A rectangular steel tube serves as both oil tank and axle of a small trailer. Each end has to be closed for good.

- Tube: 200 × 100 mm outside, 4 mm wall, inner corners R6, weldable mild steel. Its inside size varies a little with the mill's tolerance.
- The closure must sit within the tube's end, as a tyre turns 25 mm away.
- Contents: hydraulic oil, vented to air, so only its own head of pressure.
- A wheel spindle is fixed under the tube beside the closure and brings up to 2 kN over bumps; the tube must keep its shape there.
- Oil-tight, tested before painting.
- Two a machine, 4,000 a year.

Oil pressure is next to nothing here, so welding and the tube's shape decide the plate. I take 4 mm S235, the same thickness and kind of steel as the tube, so both edges heat alike under the torch. A flat plate across the opening also keeps the tube's walls square above the spindle.

For the nominal opening of 92 × 192 mm it is laser-cut to 90.8 × 190.8 mm with R6 corners, so there is 0.6 mm a side. The weld fills the gap. A tube at the tight end of its tolerance does not take that plate: EN 10219 lets the sides be 0.8% small and the wall 10% thick, which leaves an opening of 90.4 × 189.6 mm, 0.4 mm too narrow and 1.2 mm too low. So each delivery of tube is measured before its plates are cut, and the plates are made 1.2 mm smaller than its smallest opening, both ways: 89.2 × 188.4 mm for the tightest tube. That size for every tube would leave the weld up to 3 mm a side to bridge in the largest. The model below works the plate out from the opening. It stands at the nominal one, and the measured width and height are entered for each delivery.

There are no holes or flanges. All ports lie in the tube, which leaves one continuous weld to test for leaks.

The model, in FreeCAD:

```python
"""Tank end."""

import FreeCAD as App
import Part
from FreeCAD import Vector

# Smallest opening measured in the delivery of tube; nominal until then
OPENING_W = 92
OPENING_H = 192
TANK_T = 4
TANK_R = 10
FIT_UP = 0.6

width = OPENING_W - 2 * FIT_UP
height = OPENING_H - 2 * FIT_UP

plate = Part.makeBox(width, height, TANK_T, Vector(-width / 2, -height / 2, 0))
corners = [
    e for e in plate.Edges
    if abs(e.Vertexes[0].Z - e.Vertexes[1].Z) > TANK_T / 2
]
result = plate.makeFillet(TANK_R - TANK_T, corners)

Part.show(result)
```
